- One of two feelers on a small vibrating beetle, there for its looks. It should reach at least 20 mm ahead of its root and curve outward.
- Root: a plated hole of 1.0 mm, with 2.2 mm pads, in a board 1.6 mm thick. The hole's centre on the top face is the datum.
- The board's front edge is 3 mm ahead of the datum. The feeler must not rattle on it.
- An LED with a 3.8 mm flange stands 6.3 mm outboard and 1 mm ahead.
- The other feeler's hole is 4 mm inboard.
- Take-home box: room for 37 mm ahead and 38 mm outboard.
- The body shakes 0.05 mm each way at 157 Hz.
- A learner makes it on the desk with side cutters and small pliers, and solders it in.
- 3,000 a year for this side.

Small pliers and a soldered root point to soft copper wire, cut and bent by hand. Silver plating helps it take solder. At 0.8 mm it has 0.1 mm of room all round in the hole.

The wire goes through the board and ends 1 mm below it. On top it turns forward with a 1.2 mm radius and runs level, its centre 1.7 mm up, which leaves 1.3 mm over the board's front edge. It runs straight ahead past the LED, 4 mm clear of its flange, and only then swings outward in two easy curves of 25 and 12 mm radius. The tip ends 23.5 mm ahead and 11.5 mm outboard, well within the box.

The shaking must not set it ringing. As a straight 29 mm cantilever its first frequency is 0.56 x √(EI/m') / L², about 480 Hz, three times the motor's 157 Hz. Both cut ends lose their burr with a 0.1 mm chamfer.

The part in CadQuery (millimetres):

```python
"""Left antenna."""

from math import sqrt, tan
import cadquery as cq

BOARD_T = 1.6
BELLY = 6.5  # underside of the board above the table
BACK = BELLY + BOARD_T  # the face that carries the parts
ANTENNA_X, ANTENNA_Y = 2, 5.5
TRIM = 1.0  # wires and leads are cut off this far under the board
PIN_END = -BOARD_T - TRIM
WIRE_D = 0.8
HIP_R = 1.2
WIRE_CHAMFER = 0.1  # burr taken off both cut ends
ANTENNA_Z = BACK + 1.7
ANTENNA = dict(root=(ANTENNA_X, ANTENNA_Y), hip=ANTENNA_Z, bends=[((ANTENNA_X, 0, ANTENNA_Z), 25), ((4.6, -12.5, ANTENNA_Z), 12)], tip=(13.5, -18, ANTENNA_Z))


def bend_at(before, corner, after, radius):
    """Start, middle and end of the arc that rounds a corner."""
    into, out = (corner - before).normalized(), (after - corner).normalized()
    reach = radius * tan(into.getAngle(out) / 2)
    inward = (out - into).normalized()
    centre = corner + inward * sqrt(radius ** 2 + reach ** 2)
    return corner - into * reach, centre - inward * radius, corner + out * reach


def wire_corners(wire):
    """Corners and bend radii of a wire, about the point where it leaves the board's top face."""
    root = cq.Vector(*wire["root"], BACK)
    corners = [
        cq.Vector(*wire["root"], BACK + PIN_END),
        cq.Vector(*wire["root"], wire["hip"]),
        *(cq.Vector(*p) for p, _ in wire["bends"]),
        cq.Vector(*wire["tip"]),
    ]
    radii = [HIP_R, *(r for _, r in wire["bends"])]
    return [c - root for c in corners], radii


corners, radii = wire_corners(ANTENNA)

edges = []
last = corners[0]
for before, corner, after, radius in zip(corners, corners[1:], corners[2:], radii):
    start, middle, end = bend_at(before, corner, after, radius)
    edges.append(cq.Edge.makeLine(last, start))
    edges.append(cq.Edge.makeThreePointArc(start, middle, end))
    last = end
edges.append(cq.Edge.makeLine(last, corners[-1]))
path = cq.Wire.assembleEdges(edges)

result = (
    cq.Workplane("XY", origin=(0, 0, PIN_END))
    .circle(WIRE_D / 2)
    .sweep(path)
    .faces("%PLANE")
    .edges()
    .chamfer(WIRE_CHAMFER)
)
```
